A plug-in switch box must not go onto its busway duct, or come off it, while switched on. A hook on the switch's rocking shaft sees to this.

Measure from the shaft's axis, y towards the duct.
- Shaft: 20 mm, fixed to the hook. It leans the hook 10° to the right at OFF and 10° to the left at ON.
- Box back: a slot 44 mm wide and 7 mm high, centred on the axis, from y = 38 to 50.
- Duct: its front sheet lies at y = 63 to 66 when the box is home. The opening's left edge is at x = −15.
- Live bars: 33 mm above and below the hook's plane.

At OFF the hook must pass through the opening freely. At ON it must hold against 200 N, pushing or pulling. 400 a year.

One flat arm does both jobs: a notch for the box that is home, a tip for the box that isn't.

The arm is 20 mm wide and reaches 145 mm. At OFF its left side stands about 16 mm clear of the opening's edge. At ON the notch, 10 mm wide from y = 62, has swung over the 3 mm sheet and holds it with about 6 mm of overlap. If the box is off the duct, the leaning tip lands on the sheet instead of entering. Through the box's slot the arm sweeps 19 mm to each side, of 22 available.

I laser cut it from 3 mm S235, thin enough for the 7 mm slot and well away from the bars. It is welded to the shaft around a 20.2 mm hole and then zinc plated. The notch leaves a neck of 11 mm, and 200 N acting 14 mm off its middle gives about 52 MPa there.

CAD program (OpenSCAD, mm):

```openscad
// Duct hook.

$fn = 96;

PLATE = 3;
SHAFT_D = 20;

eps = 0.01;

function about(size, middle = 0) = [middle - size / 2, middle + size / 2];

module patch(xs, ys, r = 0) {
    offset(r = r)
        translate([xs[0] + r, ys[0] + r])
            square([xs[1] - xs[0] - 2 * r, ys[1] - ys[0] - 2 * r]);
}

// at ON its notch grips the duct's wall, or its tip bars plugging in
difference() {
    linear_extrude(PLATE)
        difference() {
            union() {
                circle(16);
                patch(about(20), [0, 145], 4);
            }
            patch([-14, -1], [62, 72], 1.5);
        }
    translate([0, 0, -eps])
        cylinder(r = SHAFT_D / 2 + 0.1, h = PLATE + 2 * eps);
}
```
